New pneumatic cylinders travel with open air ports, and dirt must stay out until a hose is fitted. We need a throwaway closure.

- The port is a G3/8 thread in a flat face, which is the datum. Its crests are 15 mm across and its mouth 17.3 mm. The thread is 12 mm deep, followed by a plain 15 mm bore to 16.5 mm.
- It must go in with a straight push and stay in through handling and transport.
- It must come out with two fingers, without a tool, and leave nothing behind in the port.
- It may stand up to 6 mm above the face.
- There is no air pressure while it is fitted.
- 40,000 a year, at the lowest possible piece price.

A soft part at a very low price means injection moulding, and LDPE yields enough to grip a thread without damaging it.

The body is 14.7 mm across, so it clears the crests, and 8 mm long. Six thin ribs reach 15.5 mm and bite 0.25 mm into the crests on each side. They ramp up at 15°, so the plug starts easily and tightens as it goes in. The body is hollow from below with walls of about 1.5 mm, which saves material and lets it flex.

A head almost 22 mm across covers the 17.3 mm mouth and stops the plug at the face. From it, a pull tab reaches 23.5 mm from the port's axis. The tab's underside rises 2.4 mm towards the end, so a fingertip gets under it. An opening between two straps leaves a thicker bar to hold. The highest point is 4.4 mm above the face.

The part in CadQuery (millimetres):

```python
"""Port plug."""

import math
import cadquery as cq

EDGE = 0.3  # broken edges
LEAD = 0.5  # small steps, and the round at the hollow's roof
DRAFT = 1  # degrees; the ribs taper by half of it
PORT_CORE_D = 15
PLUG_HEAD_D, PLUG_HEAD_L, PLUG_WALL = 22, 2, 1.5
PLUG_D, PLUG_L, PLUG_DRAFT = PORT_CORE_D - 0.3, 8, 1.5
PLUG_RIBS, PLUG_RIB_D, PLUG_RIB_W, PLUG_RIB_L, PLUG_RAMP = 6, PORT_CORE_D + 0.5, 0.9, 4, 15
TAB_W = 13.6
TAB_L = 23.5
TAB_RISE = 2.4
TAB_BAR = 5
TAB_STRAP = 2.8
TAB_R = 1.5


def slope(degrees):
    return math.tan(math.radians(degrees))


def tab_underside(x):
    """Height of a plug's underside at x: flat under the head, rising along the pull tab."""
    return max(x - PLUG_HEAD_D / 2, 0) * TAB_RISE / (TAB_L - PLUG_HEAD_D / 2)


root, bar = PLUG_HEAD_D / 2, TAB_L - TAB_BAR
tab = (
    cq.Workplane("XZ")
    .polyline([
        (0, 0), (root, 0), (TAB_L, TAB_RISE), (TAB_L, TAB_RISE + PLUG_HEAD_L),
        (bar, TAB_RISE + PLUG_HEAD_L - LEAD), (bar - LEAD, tab_underside(bar) + PLUG_WALL),
        (root, PLUG_WALL), (0, PLUG_WALL),
    ])
    .close()
    .extrude(TAB_W / 2, both=True)
    .edges("|Z").edges(">X").fillet(TAB_R)
)
window = (
    cq.Workplane("XY")
    .center((bar - LEAD) / 2, 0)
    .rect(bar - LEAD, TAB_W - 2 * TAB_STRAP)
    .extrude(2 * TAB_RISE)
)
head = cq.Workplane("XY").circle(root - 0.1).extrude(PLUG_HEAD_L).faces(">Z").edges().fillet(EDGE)
body = cq.Workplane("XY").circle(PLUG_D / 2).extrude(-PLUG_L, taper=PLUG_DRAFT)

# Ribs that ramp up and bite into the crests of the G3/8 thread
rib, foot = PLUG_RIB_D / 2, PLUG_D / 2 - LEAD
rib_bars = (
    cq.Workplane("XY")
    .polarArray(rib, 0, 360, PLUG_RIBS)
    .rect(2 * PLUG_WALL, PLUG_RIB_W)
    .extrude(-PLUG_L, taper=DRAFT / 2)
)
ribs = (
    cq.Workplane("XZ")
    .polyline([(0, 0), (rib, 0), (rib, -PLUG_RIB_L), (foot, -PLUG_RIB_L - (rib - foot) / slope(PLUG_RAMP)), (0, -PLUG_L)])
    .close()
    .revolve(360, (0, 0, 0), (0, 1, 0))
    .intersect(rib_bars)
)

hollow = (
    cq.Workplane("XY", origin=(0, 0, -PLUG_L))
    .circle(PLUG_D / 2 - PLUG_WALL)
    .extrude(PLUG_L + PLUG_HEAD_L - PLUG_WALL, taper=PLUG_DRAFT)
    .faces(">Z").edges().fillet(LEAD)
)

result = tab.cut(window).union(head).union(body).union(ribs).cut(hollow)
```
